Between the clear cover film and the housing of a lab instrument's display we need a layer that bonds the two and gives the panel its grey colour. It must leave the display and six lamps free.

Datum: the centre of the display, in mm. The housing's recess is 104.4 x 27.4 about that point and 0.4 deep, with corners of 4.2 radius at the front and 1.2 at the rear. It takes this layer and, over it, the cover film, which is 0.15 thick. The display shows through a housing window of 39 x 16, with corners of 1. The lamps are 3 across, at x ±30 and y -6.3, 0 and 6.3, and their tops stand 0.1 above the recess's floor. They mustn't touch the film.

Wet gloves wipe over the film, so no edge may lift. We build 3,000 instruments a year, with one each.

A flat layer with holes is one stroke of a steel-rule die, so it is cut from grey polyester film with adhesive on both faces.

It is 0.25 mm thick. With the film's 0.15 mm that fills the recess, so the film lies flush and a glove finds no edge to catch. The lamps rise 0.1 mm into it, which leaves 0.15 mm between them and the cover film.

The outline is 104 x 27 mm, 0.2 mm inside the recess all round, so that it drops in without riding up on an edge. The window matches the housing's, 39 x 16 mm. The lamp holes are 3.2 mm, which gives the lamps 0.1 mm all round and still leaves webs of 3.1 mm between holes, wide enough to cut and to hold the film down.

The model, in OpenSCAD:

```openscad
// Display spacer. The origin is 62.5 mm in front of the display's centre (toward -y), on the spacer's underside.

$fn = 96;

SPACER = 0.25;
POD_FILM_X = 52;
POD_FILM_Y = [49, 76];
POD_FILM_R = [4, 1];
DISPLAY_Y = 62.5;
WINDOW = [39, 16];
WINDOW_R = 1;
LAMP_X = 30;
LAMP_PITCH = 6.3;
LAMP_HOLE = 3.2;
LAMPS = [for (x = [-LAMP_X, LAMP_X], k = [1, 0, -1]) [x, DISPLAY_Y + k * LAMP_PITCH]];

eps = 0.01;

// A rectangle with (front, rear) corner radii.
module outline(xs, ys, r) {
    hull()
        for (x = [xs[0] + r[0], xs[1] - r[0]])
            translate([x, ys[0] + r[0]]) circle(r[0]);
    hull() {
        for (x = [xs[0] + r[0], xs[1] - r[0]])
            translate([x, ys[0] + r[0]]) circle(r[0]);
        for (x = [xs[0] + r[1], xs[1] - r[1]])
            translate([x, ys[1] - r[1]]) circle(r[1]);
    }
}

module pod_film_outline() {
    outline([-POD_FILM_X, POD_FILM_X], POD_FILM_Y, POD_FILM_R);
}

module spacer() {
    difference() {
        linear_extrude(SPACER) pod_film_outline();
        translate([0, DISPLAY_Y, -eps])
            linear_extrude(SPACER + 2 * eps)
                offset(r = WINDOW_R)
                    square([WINDOW[0] - 2 * WINDOW_R, WINDOW[1] - 2 * WINDOW_R], center = true);
        for (p = LAMPS)
            translate([p[0], p[1], -eps])
                cylinder(d = LAMP_HOLE, h = SPACER + 2 * eps);
    }
}

spacer();
```
